- Sprung flap that a plate carrier pushes open. It folds down 90°, and 17.8° further when pressed.
- Datum: x from the case's middle, y forward from the front wall, z from the bench.
- Bezel: opening x = -94 to 20.5, from z = 119, at y = 15; a ledge at y = 18, from z = 183.8 up to an arch of radius 401 that peaks at x = 18, z = 195.8. The face above and to the left is bowed to radius 460 about z = 112, crown at y = 28. The sill below runs out to y = 36, z = 117.5, where it stops the pressed flap.
- Hinge: 3 mm pin at y = 22, z = 127, in 5 mm wide lugs at x = -88, -64.8 and 14.5; a spring fills the space between the left two. The lugs' frame has its face at y = 14.5.
- Liner plate: lies against the door at y = 15; 2.9 mm tapping screws at x = -65.8 and -7.8, z = 157.
- Carrier runners press the liner at x = -80 and 9, z = 137 to 143.5. The right one is 3 mm ahead and pushes the flap open alone, with about 6 N; the left one bears on the liner only once the flap is down.
- Magnet, 6 x 3, at x = 10, z = 172.
- Wiped with ethanol; 600 a year.

The flap has to continue the bezel's bow and carry a hinge, two screw bosses and a magnet, so it is moulded in ABS as a shell with 2 mm walls and painted silver.

It is 113 mm wide at the rear, and its front follows the 460 mm radius to lie flush. At the top it runs on as a tongue that lies over the bezel's ledge, 0.5 mm clear at its peak and 2.4 mm at its root, and covers the gap there. The tongue's back follows the bow 2 mm behind the front. A flat back, 0.3 mm off the ledge, would make the root 4.2 mm thick, twice the wall, and leave a sink mark in the painted face. The shell's top wall, just below the tongue, stands on the front as a rib, so it is 1.2 mm thick at its root; at 2 mm it would leave a sink mark too. Its upper side leans 3° because the mould parts there, which leaves 0.8 mm at the rim; 5° would leave only 0.6 mm.

The heel is cut off at 45°. A square corner would swing about 10 mm from the pin, and the frame's face is only 7.5 mm away. Notches with 0.3 mm beside the lugs, the left one wide enough for the spring as well, let the door turn the full 107.8°.

Two 1.2 mm ribs stand behind the liner exactly where the runners press, so the push goes into the shell and doesn't bend the liner.

The magnet's pocket is cored on toward the front, which leaves about 2 mm there, like the rest of the wall. The 3.1 mm pin holes run across the mould's opening direction and are drilled afterwards.

The model, in FreeCAD:

```python
"""Door, drawn shut. Here y points to the rear, so the brief's y = 15 is -15."""

import FreeCAD as App
import Part
from FreeCAD import Vector
from math import radians, tan

X = Vector(1, 0, 0)
Y = Vector(0, 1, 0)
TAPPING_PILOT = 2.3


def grid(xs, ys, zs):
    return [Vector(x, y, z) for x in xs for y in ys for z in zs]


def pair(middle, span):
    return middle - span / 2, middle + span / 2


WIDTH = 216
TOP = 216
BOW_R = 460
BOW_Z = 112
DRAFT = 4
LOW = -28
SPLIT_X = 19.5
SPLIT_Z = 120
OPEN_LEFT, OPEN_TOP, ARCH_TOP, ARCH_R, REVEAL_Y = -93, 182.5, 194.5, 400, -15
HINGE = Vector(-36.75, -22, 127)
PIN_D = 3
LUG_W = 5
LUG_R = 3.3
LUGS_X = [HINGE.x + x for x in (-51.2, -28, 51.2)]  # beside the door's walls, with the spring between the first two
PIN_FREE = PIN_D + 0.1
DOOR_WALL = 2
DOOR_GAP = 0.8
DOOR_OVERSWING = 17.8
TONGUE_Z = OPEN_TOP + 0.2  # the rim ends here, and the tongue goes on over the bezel's ledge
ROOM_TOP = OPEN_TOP + 1.15  # before the inset; it leaves the top wall 1.2 thick where it stands on the front
HEEL = (REVEAL_Y - 8, SPLIT_Z - 2)  # y, z: the door's heel clears the lugs' frame
LINER_SCREWS = grid(pair(HINGE.x, 58), (REVEAL_Y,), (157,))
DOOR_RIBS_X, DOOR_RIBS_Z, RIB_T = (-80, 9), (136, 150), 1.2  # behind the liner, where the runners push
MAGNET = Vector(10, REVEAL_Y, 172)
MAGNET_SIZE = (6, 3)


def posts(points, way, d, length):
    return [Part.makeCylinder(d / 2, length, p, way) for p in points]


def drafted(xs, zs, y, length, angle, lead=0):
    """A block as large as given at y, drawn from there along y and narrowing by the draft angle; it starts a lead before y."""
    way = 1 if length > 0 else -1
    slope = tan(radians(angle))
    (y1, in1), (y2, in2) = sorted([(y - way * lead, -lead * slope), (y + length, abs(length) * slope)])
    return Part.makeWedge(xs[0] + in1, y1, zs[0] + in1, zs[0] + in2, xs[0] + in2,
                          xs[1] - in1, y2, zs[1] - in1, zs[1] - in2, xs[1] - in2)


def bow(crown):
    """All that lies behind the bezel's bowed face, whose crown is at y = crown."""
    return Part.makeCylinder(BOW_R, 2 * WIDTH, Vector(-WIDTH, crown + BOW_R, BOW_Z), X)


def opening(y, length, angle, grow=0, top=TOP):
    """The arched opening, as wide as it is at y, drawn from there along y."""
    grow -= y * tan(radians(DRAFT))
    room = drafted((OPEN_LEFT - grow, SPLIT_X + grow), (SPLIT_Z - grow, top + grow), y, length, angle)
    r = ARCH_R + grow
    arch = Part.makeCone(r, r - abs(length) * tan(radians(angle)), abs(length),
                         Vector(SPLIT_X - 1.5, y, ARCH_TOP - ARCH_R), Y * length)
    return room.common(arch)


def door_body(inset, top=TOP):
    """The door, drawn shut, as a full body; with an inset, the room inside it."""
    body = opening(REVEAL_Y, -14, 1, -DOOR_GAP - inset, top).common(bow(LOW + inset))
    front_low = [e for e in body.Edges if e.BoundBox.XLength > 100
                 and e.CenterOfMass.z < HINGE.z and e.CenterOfMass.y < HINGE.y]
    return body.makeFillet(6 - inset, front_low)


def behind_door():
    """All that lies behind the door's rim and its tongue, which is as thick as the wall. The mould parts here, so the step leans 3 degrees."""
    step = TONGUE_Z + (REVEAL_Y - LOW) * tan(radians(3))
    outline = [(0, 0), (0, 2 * TOP), (LOW, 2 * TOP), (LOW, step), (REVEAL_Y, TONGUE_Z),
               (REVEAL_Y, HEEL[1] + REVEAL_Y - HEEL[0]), HEEL, (HEEL[0], 0), (0, 0)]
    wire = Part.makePolygon([Vector(-WIDTH, y, z) for y, z in outline])
    return Part.Face(wire).extrude(X * (2 * WIDTH)).common(bow(LOW + DOOR_WALL))


def door_shell():
    floor = App.Placement(Vector(0, HINGE.y, HINGE.z), App.Rotation(X, 90 - DOOR_OVERSWING))
    floor = floor * App.Placement(Vector(0, 0, LUG_R + 0.4), App.Rotation())

    room = door_body(DOOR_WALL, ROOM_TOP)
    # all edges of the sides and the top, but for those on the open back
    edges = [e for e in room.Edges if e.CenterOfMass.y < REVEAL_Y - 1
             and not (e.BoundBox.XLength > 100 and e.CenterOfMass.z < SPLIT_Z + 10)]
    room = room.makeFillet(DOOR_WALL / 2, edges)
    for p in LINER_SCREWS:
        room = room.cut(Part.makeCone(2.9, 3.1, 12, p, -Y))
    room = room.cut(Part.makeCone(4.2, 4.4, 12, MAGNET, -Y))
    for x in DOOR_RIBS_X:
        room = room.cut(drafted(pair(x, RIB_T), DOOR_RIBS_Z, REVEAL_Y, -12, -0.6))

    door = door_body(0).cut(room).cut(behind_door())

    low, high = floor.multVec(Vector(0, -12, 0)), floor.multVec(Vector(0, 5, 0))
    behind_floor = Part.makeBox(2 * WIDTH, 60, 40, Vector(-WIDTH, -30, -40)).transformed(floor.toMatrix())
    for xs in ((LUGS_X[0] - LUG_W / 2 - 0.3, LUGS_X[1] + LUG_W / 2 + 0.3), pair(LUGS_X[2], LUG_W + 0.6)):
        # the notches clear the lugs until the door lies on the bezel's sill
        notch = drafted(xs, (low.z, high.z), (low.y + high.y) / 2, 12, -1, lead=5)
        door = door.cut(notch.common(behind_floor))
        door = door.cut(drafted((xs[0] + 0.5, xs[1] - 0.5), (SPLIT_Z - 2, HINGE.z - 3), LOW, 6, -1))

    for hole in posts(LINER_SCREWS, -Y, TAPPING_PILOT, 8):
        door = door.cut(hole)
    for hole in posts([MAGNET], -Y, MAGNET_SIZE[0] + 0.1, MAGNET_SIZE[1]):
        door = door.cut(hole)
    return door.cut(Part.makeCone(2.6, 2.5, 7, MAGNET, -Y))


door = door_shell()
for hole in posts([HINGE - X * 60], X, PIN_FREE, 120):
    door = door.cut(hole)

result = door
Part.show(result)
```
